Needed: the input-side cover of a sealed robot gear unit. It closes the housing and carries one end of the input shaft. Datum: its outer mounting face.
- It seats in the robot's housing on a 74 h7 pilot.
- A steel brim, 69.955 mm across and 2.4 mm thick, rests 4 mm above the datum; a steel ring of 69.99 mm follows on top. The cover centres both without play on the ring.
- A 56 × 1 O-ring seals the brim's underside.
- Shaft bearing 8 × 19 × 6, its inner end 11.5 mm above the datum; 120 N of thrust toward the datum.
- Shaft seal 8 × 18 × 4, fitted from outside.
- A steel tube rises from the brim round the bearing, 33.9 mm in bore and sprung oval by under 0.1 mm a side at this height; the cover must stay clear of it.
- On a 64 mm circle: M3 through bolts every 45° from 0°; M3 threads in the ring at 22.5° and every 90°, their screws sunk below the datum; a 2 mm dowel, held here, at 67.5°.
- Low mass matters. 3,000 a year.

Low mass and modest loads point to aluminium, 6061-T6. The cover is turned from a slug, and lip and bearing seat are bored in one chucking so that they share an axis; it is then anodised.

A lip 5 mm high rises from the 4 mm floor. Its bore is 69.975 mm, so it grips the ring by 0.015 mm and leaves the brim 0.02 mm of play. The ring spreads the lip slightly, which the turning of the 74 mm pilot must allow for.

A 30 mm boss reaches up 11.5 mm to hold the bearing within the 33.9 mm tube. The seal bore enters from outside and the bearing seat from inside; between them stands a 1.3 mm web that takes the thrust.

The screws get pockets 6 mm across and 1.9 mm deep, enough for M3 button heads at 1.65 mm, with 2.1 mm of floor left under them. The O-ring lies in a face groove 0.75 mm deep.

The model, in CadQuery:

```python
"""Input cover. Origin: middle of the mounting face."""

from math import cos, radians, sin
import cadquery as cq

CHAMFER = 0.5  # outer edges and lead-ins
DEBURR = 0.15  # mouths of the bolt holes
PILOT_GRIP = 0.015  # the lip is pressed lightly on the steel ring, so that no play sets the shaft off centre
M3_CLEAR = 3.4
BOLT_HOLE = 3.5  # for the user's M3 bolts
HOUSING_PCD, HOUSING_HOLES = 64, 8
HOUSING_ANGLES = [k * 360 / HOUSING_HOLES for k in range(HOUSING_HOLES)]
COVER_SCREW_ANGLES = [a + 180 / HOUSING_HOLES for a in HOUSING_ANGLES[::2]]
PIN_D = 2
HOUSING_DOWEL_ANGLE = 67.5
BRIM_GROOVE = (57.4, 1.5, 0.75)
INPUT_SEAL = (8, 18, 4)
SEAL_SUNK = 0.2  # below the face of its bore
LOWER_BEARING = (8, 19, 6)  # 698, clearance C3
RING_D = 69.99
COVER_D, COVER_H = 74, 9  # h7 pilot for the robot's housing
COVER_T = 4
LIP_BORE = RING_D - PILOT_GRIP  # centres both the brim and the outer ring
BOSS_D, BOSS_H, WEB_BORE = 30, 11.5, 16  # carries seal and bearing inside the steel tube
HEAD_POCKET_D, HEAD_POCKET_DEPTH = 6, 1.9  # for the button heads


def polar(d, angle):
    """The point at that angle on a circle of diameter d."""
    return d / 2 * cos(radians(angle)), d / 2 * sin(radians(angle))


def spots(d, angles):
    """Places on a bolt circle."""
    return [polar(d, a) for a in angles]


def rims(part, *where):
    """The round edges of a part at each (diameter, height)."""
    return part.edges("%CIRCLE").filter(
        lambda e: any(abs(2 * e.radius() - d) < 0.001 and abs(e.Center().z - z) < 0.001 for d, z in where)
    )


def band(mean_d, width, z):
    """A ring-shaped sketch at height z."""
    return cq.Workplane(origin=(0, 0, z)).circle((mean_d + width) / 2).circle((mean_d - width) / 2)


cover = (
    cq.Workplane()
    .circle(COVER_D / 2).extrude(COVER_T)
    .moveTo(0, 0).circle(COVER_D / 2).circle(LIP_BORE / 2).extrude(COVER_H)
    .moveTo(0, 0).circle(BOSS_D / 2).extrude(BOSS_H)
    # Seal bore from outside, bearing seat from inside, and a web between them
    .moveTo(0, 0).circle(WEB_BORE / 2).cutBlind(BOSS_H)
    .moveTo(0, 0).circle(INPUT_SEAL[1] / 2).cutBlind(INPUT_SEAL[2] + SEAL_SUNK)
    .cut(cq.Workplane(origin=(0, 0, BOSS_H)).circle(LOWER_BEARING[1] / 2).extrude(-LOWER_BEARING[2]))
)
cover = rims(
    cover,
    (COVER_D, 0),
    (COVER_D, COVER_H),
    (LIP_BORE, COVER_H),
    (BOSS_D, BOSS_H),
    (INPUT_SEAL[1], 0),
    (LOWER_BEARING[1], BOSS_H),
).chamfer(CHAMFER)
cover = (
    cover.cut(band(*BRIM_GROOVE[:2], COVER_T).extrude(-BRIM_GROOVE[2]))
    .pushPoints(spots(HOUSING_PCD, HOUSING_ANGLES)).circle(BOLT_HOLE / 2).cutBlind(COVER_T)
    .pushPoints(spots(HOUSING_PCD, [HOUSING_DOWEL_ANGLE])).circle(PIN_D / 2).cutBlind(COVER_T)
)
cover = rims(cover, (BOLT_HOLE, 0), (PIN_D, 0)).chamfer(DEBURR)
cover = (
    cover.pushPoints(spots(HOUSING_PCD, COVER_SCREW_ANGLES)).circle(M3_CLEAR / 2).cutBlind(COVER_T)
    .pushPoints(spots(HOUSING_PCD, COVER_SCREW_ANGLES)).circle(HEAD_POCKET_D / 2).cutBlind(HEAD_POCKET_DEPTH)
)

result = cover
```
